This shaft turns the ball of a DN65 valve through 135° and passes out through the bonnet. Heights in mm from the ball's centre.

- Ball: slot 14 wide and 35 long, at home lengthwise along 0° and 0.5 off centre toward 90°, floor at 44, mouth at 70.
- Bonnet: Ø31 up to a shoulder at 80, under which lies a 2 mm PTFE washer; then Ø22.3 to 101.
- Packing for a Ø22 shaft, from 101 to 117; gland above it, to 140.5.
- Drive sleeve with a 17 square hole, two of its sides along 0° at home, from 158 to 178, where the shaft must end.

A jammed ball means 425 N m. The 24 bar test pushes the shaft outward with 2.4 × π/4 × 22² = 0.9 kN, and it must never be able to leave. ISO 17292 also wants ball and bonnet grounded through it: use Ø4 balls on Ø3.8 springs, 9 long when fitted, at the slot's floor and at 91. The outer end must show which ports are joined, 0° and 225° at home. Wet with water or mild chemicals to 130 °C; 500 a year.

Torque decides the material. The 16.94 square at the top sees 425,000 / (0.208 × 16.94³) = 420 MPa in shear. 17-4PH aged to H1075 stands about 497 and resists the liquids; the softer H1150 stands only 419, and 304 would twist. The part is round along most of its length, so it is turned from bar, and the flats are milled.

A Ø30 collar ends at 78, under the washer. It can't pass the bonnet's Ø22.3 hole, so pressure can't throw the shaft out. This means that it is fitted from below.

The collar's lower part is milled to a tang 13.9 thick. It shares the slot's 0.5 offset, so it enters one way only, and it ends at 44.5, clear of the slot's floor.

Two Ø4.1 holes take the grounding balls and springs, one in the tang's end and one in the side at 91. Their mouths are peened to Ø3.4 to keep the balls in. Grooves 2 wide in the top face point to the two joined ports.

The model, in OpenSCAD:

```openscad
// Stem.

$fn = 96;

TRAVEL = 135;
PORTS = [0, TRAVEL, -TRAVEL];
PILOT_PLAY = 0.1;
SQUARE_PLAY = 0.06;
LEAD_IN = 1;
TANG_W = 14;
TANG_Z = 44;
// the tang enters one way only, and the stem's end shows the passage, ISO 17292
TANG_OFFSET = 0.5;
PORT_MARK_W = 2;
PORT_MARK_DEPTH = 0.5;
STEM_D = 22;
STEM_COLLAR_D = 30;
STEM_COLLAR_Z = 72;
STEM_SHOULDER = 78;
STEM_END = TANG_Z + 0.5;  // the tang stays clear of the slot's floor
STEM_SQUARE = 17;
SQUARE_Z = 158;
STEM_TOP = 178;
STEM_BORE = STEM_D + 0.3;
// antistatic contacts to ball and bonnet, ISO 17292
CONTACT_BALL_D = 4;
CONTACT_BORE = 4.1;
CONTACT_Z = 91;
// the mouth as peened over its ball, which can then stand out 0.9
STAKE_D = 3.4;
STAKE_DEPTH = 0.6;
CONTACT_SPRING_D = 3.8;
CONTACT_WIRE = 0.5;
CONTACT_FITTED = 9;
CONTACT_FLOOR = (CONTACT_BALL_D + sqrt(pow(CONTACT_BALL_D, 2) - pow(CONTACT_SPRING_D - 2 * CONTACT_WIRE, 2))) / 2 + CONTACT_FITTED;
eps = 0.01;

// The turned blank, with a lead-in at both ends.
module blank() {
    rotate_extrude()
        polygon([
            [0, STEM_END],
            [STEM_COLLAR_D / 2 - LEAD_IN, STEM_END],
            [STEM_COLLAR_D / 2, STEM_END + LEAD_IN],
            [STEM_COLLAR_D / 2, STEM_SHOULDER],
            [STEM_D / 2, STEM_SHOULDER],
            [STEM_D / 2, STEM_TOP - LEAD_IN],
            [STEM_D / 2 - LEAD_IN, STEM_TOP],
            [0, STEM_TOP]
        ]);
}

// Mills two flats, parallel to x, on a round of diameter d.
module flats(across, d, z0, z1) {
    for (side = [-1, 1])
        translate([-d, side * (across + d) / 2 - d / 2, z0])
            cube([2 * d, d, z1 - z0]);
}

// A groove from the axis outwards, along x.
module port_mark() {
    translate([0, 0, STEM_TOP - PORT_MARK_DEPTH])
        linear_extrude(PORT_MARK_DEPTH + eps)
            hull()
                for (x = [0, STEM_D])
                    translate([x, 0])
                        circle(d = PORT_MARK_W);
}

// A contact's bore with its staked mouth at z = 0, open upwards.
module contact_bore(depth) {
    rotate_extrude()
        polygon([
            [0, -depth],
            [CONTACT_BORE / 2, -depth],
            [CONTACT_BORE / 2, -STAKE_DEPTH],
            [STAKE_D / 2, 0],
            [STAKE_D / 2, eps],
            [0, eps]
        ]);
}

module stem() {
    difference() {
        blank();
        translate([0, TANG_OFFSET, 0])
            flats(TANG_W - PILOT_PLAY, STEM_COLLAR_D, STEM_END - eps, STEM_COLLAR_Z);
        for (angle = [0, 90])
            rotate([0, 0, angle])
                flats(STEM_SQUARE - SQUARE_PLAY, STEM_D, SQUARE_Z, STEM_TOP + eps);
        for (angle = [PORTS[2], PORTS[0]])
            rotate([0, 0, angle])
                port_mark();
        translate([0, 0, STEM_END])
            rotate([180, 0, 0])
                contact_bore(CONTACT_FLOOR - (STEM_END - TANG_Z));
        translate([0, -STEM_D / 2, CONTACT_Z])
            rotate([90, 0, 0])
                contact_bore(CONTACT_FLOOR - (STEM_BORE - STEM_D) / 2);
    }
}

stem();
```
